When somebody lifts the front of a wagon, its front axle must not drop off the steering pin. The pin is 20 mm in diameter and points down; from its tip as datum, a 4 mm cross hole for a cotter pin is 7 mm up, and the lower face of a plastic bush flange, 30 mm across and turning with the axle, is 14.5 mm up. This piece goes between cotter pin and flange, with 1 to 2 mm of free lift. The hanging axle, wheels and handle weigh about 50 N, with jolts. Sand and water reach it. 10,000 a year.

A cotter pin alone would bear on the plastic flange at two points and cut into it. A ring spreads the load, and if the cotter passes through the ring as well, the ring cannot turn or slide.

It is sawn from 27 × 3 steel tube. The 21 mm bore slips over the pin, and the 27 mm outside stays within the flange. At 12 mm long and centred on the cross hole, its top is 13 mm above the tip, which leaves 1.5 mm of lift.

Two 4 mm holes are drilled right through at 90°, so the fitter finds a match within a quarter turn. Loads are small, so S235 serves. Zinc plating protects it and, unlike thick paint, leaves the holes open.

The part in FreeCAD (millimetres):

```python
"""Collar. The origin is its centre, on the pin's cross hole, 7 mm above the pin's tip; z points up."""

import FreeCAD as App
import Part
from FreeCAD import Vector

COLLAR_D = 27
COLLAR_WALL = 3
COLLAR_L = 12
COTTER_HOLE = 4


def round_tube(d, wall, start, end):
    base = Vector(0, 0, start)
    outer = Part.makeCylinder(d / 2, end - start, base)
    inner = Part.makeCylinder(d / 2 - wall, end - start, base)
    return outer.cut(inner)


collar = round_tube(COLLAR_D, COLLAR_WALL, -COLLAR_L / 2, COLLAR_L / 2)
for axis in (Vector(1, 0, 0), Vector(0, 1, 0)):
    collar = collar.cut(
        Part.makeCylinder(COTTER_HOLE / 2, 2 * COLLAR_D, axis * -COLLAR_D, axis)
    )

result = collar
Part.show(result)
```
